When a robot's elbow overruns its range, an ear on the moving link hits a lug on the lower arm. Design the cushion between them; there is one on each flank of the lug, so 600 a year.

The flank is milled flat and has an M5 thread, 9 mm deep, 96 mm from the elbow's axis. There is at least 28 mm of flank in the radial direction, with the thread about in its middle, and at least 24 mm along the axis, where a step 3.6 mm high ends the flank 12 mm from the thread's centre. The ear arrives parallel to the flank and should touch when it is 20 mm away. The blow is 45 J, and lug and ear are good for 15 kN. The ear must never strike metal. Paint mist settles on everything. A cushion may be scrapped after a full blow, but a fitter has to change it with one hex key.

A solid block of polyurethane, 55 Shore D, takes the blow by being squashed. It measures 26 × 24 mm on the face and is 20 mm long, so it fills the given gap and stays on the flank. The 24 mm side runs along the axis and just reaches the step, so it may be sawn up to 0.5 mm under size, but never over. Less its screw hole it has 10.9 cm³, so 45 J makes 4.1 J/cm³. I expect 7 mm of squash and 12 kN, which a drop test should confirm.

One M5 screw holds it. The head sits in an 11 mm well on a 4 mm floor, with a washer to spread its pressure. Washer and head end 10 mm above the flank. The squashed block is still 13 mm long, so the ear doesn't reach them.

The block is sawn from bar and drilled. A plain rectangular shape needs no mould, and a spare can be cut at any time.

The model, in build123d:

```python
"""Damper. The origin lies on the flank, in line with the screw: x runs out from the elbow's axis, y along it, and z off the flank toward the ear."""

import math
from typing import NamedTuple
from build123d import *

LEAD_IN = 0.5
PITCH = {3: 0.5, 4: 0.7, 5: 0.8, 6: 1, 8: 1.25, 10: 1.5, 12: 1.75, 16: 2}
CLEARANCE = {3: 3.4, 4: 4.5, 5: 5.5, 6: 6.6, 8: 9, 10: 11, 12: 13.5, 16: 18}
DRILL_POINT, JIG_DRILL_POINT = 140, 118
UP = (0, 0, 1)
AHEAD = (1, 0, 0)
FAR = (0, 1, 0)


def facing(origin, normal, x=None):
    """A face of a piece: its normal points out of the metal."""
    return Plane(origin, x_dir=x or (FAR if abs(normal[0]) == 1 else AHEAD), z_dir=normal)


def top(z, x=0, y=0):
    return facing((x, y, z), UP)


def xyz(v):
    return [round(c, 3) for c in v]


def oblong(x0, x1, y0, y1, r=0):
    return [(x0, y0, r), (x1, y0, r), (x1, y1, r), (x0, y1, r)]


def turns(corners):
    """Each corner (x, y), (x, y, radius) or (x, y, -chamfer) as (way in, middle of its arc or None, way out)."""
    out = []
    for before, here, after in zip(corners[-1:] + corners[:-1], corners, corners[1:] + corners[:1]):
        p, r = Vector(*here[:2]), here[2] if len(here) > 2 else 0
        a, b = ((Vector(*q[:2]) - p).normalized() for q in (before, after))
        half = math.radians(a.get_angle(b)) / 2
        run = r / math.tan(half) if r > 0 else -r
        out.append((p + a * run, p + (a + b).normalized() * (r / math.sin(half) - r) if r > 0 else None, p + b * run))
    return out


def outline(corners, at=Plane.XY):
    """A sketch from its corners."""
    edges, run = [], turns(corners)
    for (a, middle, b), (onward, _, _) in zip(run, run[1:] + run[:1]):
        if middle is not None:
            edges.append(Edge.make_three_point_arc(a, middle, b))
        edges += [Edge.make_line(p, q) for p, q in ((a if middle is None else b, b), (b, onward)) if (p - q).length > 1e-6]
    face = Face(Wire(edges))
    return at * (face if face.normal_at().Z > 0 else -face)


def section(corners):
    """The half section (radius, z) of a round piece."""
    return outline(corners, Plane.XZ)


def turned(corners, at=Plane.XY):
    return at * Solid.revolve(section(corners), 360, Axis.Z)


def prism(corners, z0, z1, at=Plane.XY):
    return at * Solid.extrude(outline(corners, top(z0)), (0, 0, z1 - z0))


class Holes(NamedTuple):
    """Like holes in one face: drilled, tapped, reamed, flat (a counterbore or pocket), bored (a seat with a lead-in) or a slot between two spots."""
    kind: str
    face: Plane
    spots: list
    d: float
    depth: float
    through: float = 0  # of a tapped or reamed hole: the wall that its drill passes
    pitch: float = 0
    above: float = 0  # metal that stands above the face
    chip_room: float = 1.5  # under a blind reamed hole
    point: float = DRILL_POINT

    @property
    def core(self):
        return round(self.d - self.pitch + 0.01, 1) if self.kind == "tapped" else round(self.d - 0.2, 1)

    @property
    def drilled_to(self):
        return self.through or self.depth + (3.5 * self.pitch if self.kind == "tapped" else self.chip_room)

    def places(self, lift=0, at=Location()):
        return [at * self.face.location * Pos(x, y, lift) for x, y in self.spots]

    def threads(self):
        return [{"male": False, "d": self.d, "pitch": self.pitch, "from": xyz(a.position), "to": xyz(b.position)} for a, b in zip(self.places(), self.places(-self.depth))]


CENTRE = [(0, 0)]


def drilled(face, spots, d, depth, above=0):
    return Holes("drilled", face, spots, d, depth, above=above)


def clear(face, spots, m, depth, above=0):
    return drilled(face, spots, CLEARANCE[m], depth, above)


def tapped(face, spots, m, depth, through=0, pitch=0, above=0):
    return Holes("tapped", face, spots, m, depth, through, pitch or PITCH[m], above)


def sunk(face, spots, d, depth, above=0):
    return Holes("flat", face, spots, d, depth, above=above)


def cut(*patterns):
    """Cuts patterns of holes in the piece that is being built."""
    for h in patterns:
        if h.kind == "slot":
            slot = Face(Wire([Edge.make_line(*h.spots)]).offset_2d(h.d / 2))
            add(h.face * Solid.extrude(slot, (0, 0, -h.depth)), mode=Mode.SUBTRACT)
            continue
        r, side = h.d / 2, [(h.d / 2, h.above), (h.d / 2, -h.depth)]
        if h.kind == "bored":
            side = [*([(r + LEAD_IN, h.above)] if h.above else []), (r + LEAD_IN, 0), (r, -LEAD_IN), (r, -h.depth)]
        if h.kind in ("tapped", "reamed") and h.drilled_to > h.depth:
            side += [(h.core / 2, -h.depth), (h.core / 2, -h.drilled_to)]
        point = h.core / 2 / math.tan(math.radians(h.point / 2)) if h.kind in ("tapped", "reamed") and not h.through else 0
        tool = turned([(0, h.above), *side, (0, side[-1][1] - point)])
        add([tool.moved(place) for place in h.places()], mode=Mode.SUBTRACT)


DAMPER_FLOOR, DAMPER_WELL, DAMPER_SCREW, DAMPER_THREAD = 4, 11, 5, 9


class Stop(NamedTuple):
    """A cast lug with a block of polyurethane, 55 Shore D, on each milled flank; an ear of the other link meets the block's whole face.
    In the stop's own plane x runs out from the axis through the lug, and z along the axis, outward from the robot's middle."""
    angle: float
    lug: float
    r: tuple
    z: tuple
    long: float
    meets: tuple  # the angles of the axis, a little past its range

    @property
    def reach(self):
        return self.lug / 2 + self.long

    @property
    def face(self):
        return self.r[1] - self.r[0], self.z[1] - self.z[0]

    def flanks(self, at):
        """at: the axis, in the piece that has the lug."""
        return [Plane(at * Rot(0, 0, self.angle) * facing((sum(self.r) / 2, side * self.lug / 2, sum(self.z) / 2), (0, side, 0)).location) for side in (1, -1)]

    def holes(self, at):
        return [tapped(flank, CENTRE, DAMPER_SCREW, DAMPER_THREAD, self.lug / 2 * (self.lug < 30))._replace(point=JIG_DRILL_POINT) for flank in self.flanks(at)]

    def milled(self, at, z0, z1):
        """What is cut off the flanks."""
        return [prism(oblong(self.r[0] - 12, self.r[1] + 12, side * self.lug / 2, side * (self.lug / 2 + 12)), z0, z1, at * Rot(0, 0, self.angle)) for side in (1, -1)]


ELBOW_STOP = Stop(-90, 24, (83, 109), (78, 102), 20, (66.5, -151.5))


def damper_holes(s):
    return sunk(top(s.long), CENTRE, DAMPER_WELL, s.long - DAMPER_FLOOR), clear(top(DAMPER_FLOOR), CENTRE, DAMPER_SCREW, DAMPER_FLOOR)


s = ELBOW_STOP

with BuildPart() as block:
    with BuildSketch():
        Rectangle(*s.face)
    extrude(amount=s.long)
    cut(*damper_holes(s))

result = block.part
```
